The front of a robot vacuum rests on one swivelling caster, and this is its roller. 60,000 are needed a year.

- It turns on a fixed, ground steel pin of 2 mm diameter, whose axis is 10 mm above the floor.
- The fork's cheeks stand 14.7 mm apart at the pin.
- Nothing else comes nearer to the pin's axis than 11 mm midway between the cheeks, and 10 mm close beside them.
- It carries 12 N at up to 0.3 m/s, and the caster swivels under that load whenever the robot turns.
- It runs in dust and hair, sometimes on wet floor, and is never oiled. It mustn't mark wood or tiles.

Running dry on a steel pin points to acetal, which is also indifferent to water. Even if only the middle 4.5 mm of the bore bears, the pressure is 12/(2 x 4.5) = 1.3 MPa, at a sliding speed of 0.03 m/s.

The tread is crowned: 20 mm across in the middle and 17.4 at the edges. It touches the floor on a narrow band, so it scrubs less when the caster swivels. The crown is also where the mould parts. The bore follows the same split, 2.04 mm in the middle and 2.16 at the ends, so each half's pin draws out.

A solid roller would be thick and sink in cooling. I core it from both sides to a 2 mm web between hub and rim. The hub is 13.6 mm long and projects past the 13.2 mm rim, so only the hub can rub on the cheeks. It leaves 1.1 mm of end play, enough for the gate's scar on its end.

The model, in OpenSCAD:

```openscad
// Caster roller.

$fn = 96;

CASTER_R = 10;
CASTER_HUB = 13.6;  // leaves end play in the fork for the gate's scar

end = CASTER_HUB / 2;
arc_steps = 12;

function xy(p) = [p.x, p.y];
function unit(v) = v / norm(v);

// Points of an arc of radius r that rounds an outer corner, counterclockwise.
function rounded(before, here, after, r) =
    let (
        u = unit(before - here),
        v = unit(after - here),
        half = acos(u * v) / 2,
        centre = here + unit(u + v) * r / sin(half),
        first = here + u * r / tan(half) - centre,
        start = atan2(first.y, first.x),
        sweep = 180 - 2 * half
    )
    [for (i = [0 : arc_steps])
        let (a = start + sweep * i / arc_steps)
        centre + r * [cos(a), sin(a)]];

// A closed outline through [x, y] or [x, y, corner radius].
function outline(points) =
    let (n = len(points))
    [for (i = [0 : n - 1])
        let (here = points[i])
        each len(here) < 3
            ? [here]
            : rounded(xy(points[(i + n - 1) % n]), xy(here),
                      xy(points[(i + 1) % n]), here[2])];

// The profile [r, z] revolved about an upright axis.
module turned(profile) {
    rotate_extrude()
        polygon(outline(profile));
}

module roller() {
    turned([
        [1.08, -end],
        [3, -end],
        [3.15, -1],
        [6.8, -1],
        [7, -6.6],
        [8.7, -6.6, 0.6],
        [CASTER_R + 0.2, 0, 9],
        [8.7, 6.6, 0.6],
        [7, 6.6],
        [6.8, 1],
        [3.15, 1],
        [3, end],
        [1.08, end],
        [1.02, 0]
    ]);
}

roller();
```
